This piece joins a vibrating parts bowl to its springs and magnet. Datum: the vertical axis, and the piece's own underside.

- Above: a bowl with a 500 mm outside wall stands on it, drawn down by one central M16 screw that reaches 21.6 mm below the top face.
- Below: three spring blocks, 120° apart, the first along +x. Each takes two M8 screws, 150.4 and 189.6 mm out along its radius and 13 mm to its clockwise side, seen from above, reaching 15 mm in.
- Below, at the centre: the magnet's armature, 104 × 42 mm, with two M8 threads at x = ±32.5.
- An M4 earth screw underneath, at x = −97.5.

The magnet pulls with 400 N at 60 Hz across a 0.7 mm gap, which must stay even. Everything here vibrates, so weight counts. Nothing may stand above the top face. We build one a year.

Low weight and stiffness pull against each other here. A 25 mm disc of 6061 aluminium weighs 13.8 kg; the same disc in steel would weigh 40 kg, and the drive would have to shake all of it. Under the 400 N pull the aluminium disc bends by roughly 0.01 mm, which hardly changes a 0.7 mm gap.

The diameter is 510 mm, so the bowl's wall bears fully with 5 mm to spare. The disc is cut from plate, then drilled and tapped.

The M16 thread runs right through and gives the centre screw 21.6 mm of hold, more than its own diameter, as aluminium needs. The six M8 spring-block threads also go through. The two armature screws enter from above, so their heads sit in 9 mm deep counterbores, below the face that carries the bowl. The earth thread is blind, 12 mm deep.

CAD program (CadQuery, mm):

```python
"""Large carrier."""

import cadquery as cq

PITCH = {3: 0.5, 4: 0.7, 5: 0.8, 6: 1, 8: 1.25, 10: 1.5, 12: 1.75, 16: 2, 20: 2.5}
TAP_DRILL = {3: 2.5, 4: 3.3, 5: 4.2, 6: 5, 8: 6.8, 10: 8.5, 12: 10.2, 16: 14, 20: 17.5}
CLEAR = {3: 3.4, 4: 4.5, 5: 5.5, 6: 6.6, 8: 9, 10: 11, 12: 13.5, 16: 17.5}
COUNTERBORE = {4: 7.5, 5: 9.5, 6: 11, 8: 14.5, 10: 17.5}
PACKS = 3
pack_r = 170
block_w, block_back, block_m = 70, 25, 8
magnet_w = 130
carrier_d, carrier_t = 510, 25
centre_m = 16


def both(value, about=0):
    return (about - value, about + value)


def tapped(body, point, m, depth):
    """Blind threads, drilled three pitches deeper."""
    drill = cq.Workplane("XY", origin=point).circle(TAP_DRILL[m] / 2).extrude(depth + 3 * PITCH[m])
    thread = cq.Workplane("XY", origin=point).circle(m / 2).extrude(depth)
    return body.cut(drill).cut(thread)


armature_points = [(x, 0) for x in both(magnet_w / 4)]
earth_point = (-0.75 * magnet_w, 0, 0)
# Spring blocks hang under the carrier, so their y is turned over
block_points = [(x, -(block_back - 1.5 * block_m)) for x in both(0.28 * block_w, pack_r)]

part = (
    cq.Workplane("XY")
    .circle(carrier_d / 2)
    .circle(centre_m / 2)
    .extrude(carrier_t)
    .faces(">Z")
    .workplane(origin=(0, 0, carrier_t))
    .pushPoints(armature_points)
    .cboreHole(CLEAR[block_m], COUNTERBORE[block_m], block_m + 1)
)
part = tapped(part, earth_point, 4, 12)

block_holes = cq.Workplane("XY").pushPoints(block_points).circle(block_m / 2).extrude(carrier_t)
for k in range(PACKS):
    part = part.cut(block_holes.rotate((0, 0, 0), (0, 0, 1), k * 360 / PACKS))

result = part
```
